A 16 kg battery, 360 mm wide and 180 mm deep, stands in a sheet-steel compartment of a floor grinding robot. Two supports hold it up, and it slides out over them through a side hatch when it is serviced.

Take the compartment's floor and the inside of its back wall as datums. The battery's underside must be 40 mm above the floor, which brings it 5 mm above the lower edge of the hatch's clear opening. The battery touches the back wall. The supports run from back to front, 240 mm apart between their middles, and the compartment is 236 mm deep inside. They start 8 mm ahead of the back wall, clear of the bend where it meets the floor. Two screws into the back wall keep the battery from sliding, so the supports take weight only: 157 N between them, plus jolts from driving over rough concrete. We need 200 supports a year.

Each support carries about 80 N, so strength doesn't decide anything here. Height and a smooth top do.

A 40 × 40 × 4 mm square tube in S235 gives the 40 mm directly, with no folding or machining. It is sawn square to 180 mm, the depth of the battery, and fits the 236 mm compartment with room to spare at the front. The flat top guides the battery straight out over the hatch edge, and the tube's 6 mm corner radii leave no sharp edge along the slide. The sawn front end does leave one across it, which is deburred before welding.

The 4 mm wall is far more than the weight needs. It does make welding to thin sheet easy to control from the tube's side. There are no holes: the battery's own screws hold it, and the supports are simply welded to the floor.

The part in build123d (millimetres):

```python
"""Battery runner. The tube is drawn along z, from its back end at z = 0 toward the hatch, with y up.
The origin lies on its axis, 20 above the compartment's floor and 8 ahead of the back wall."""

from math import cos, radians, sin
from build123d import *

TUBE = 40
TUBE_WALL = 4
TUBE_R = 6
RUNNER_LEN = 180
CUT = Mode.SUBTRACT
z0 = 0
z1 = RUNNER_LEN
w = TUBE
h = TUBE
wall = TUBE_WALL
r = TUBE_R
mitres = (0, 0)

with BuildPart() as length:
    with BuildSketch(Plane.XY.offset(z0 - w)):
        RectangleRounded(w, h, r)
        RectangleRounded(w - 2 * wall, h - 2 * wall, r - wall, mode=CUT)
    extrude(amount=z1 - z0 + 2 * w)
    for z, mitre, keep in zip((z0, z1), mitres, (Keep.TOP, Keep.BOTTOM)):
        split(bisect_by=Plane((0, 0, z), z_dir=(-sin(radians(mitre)), 0, cos(radians(mitre)))), keep=keep)

result = length.part
```
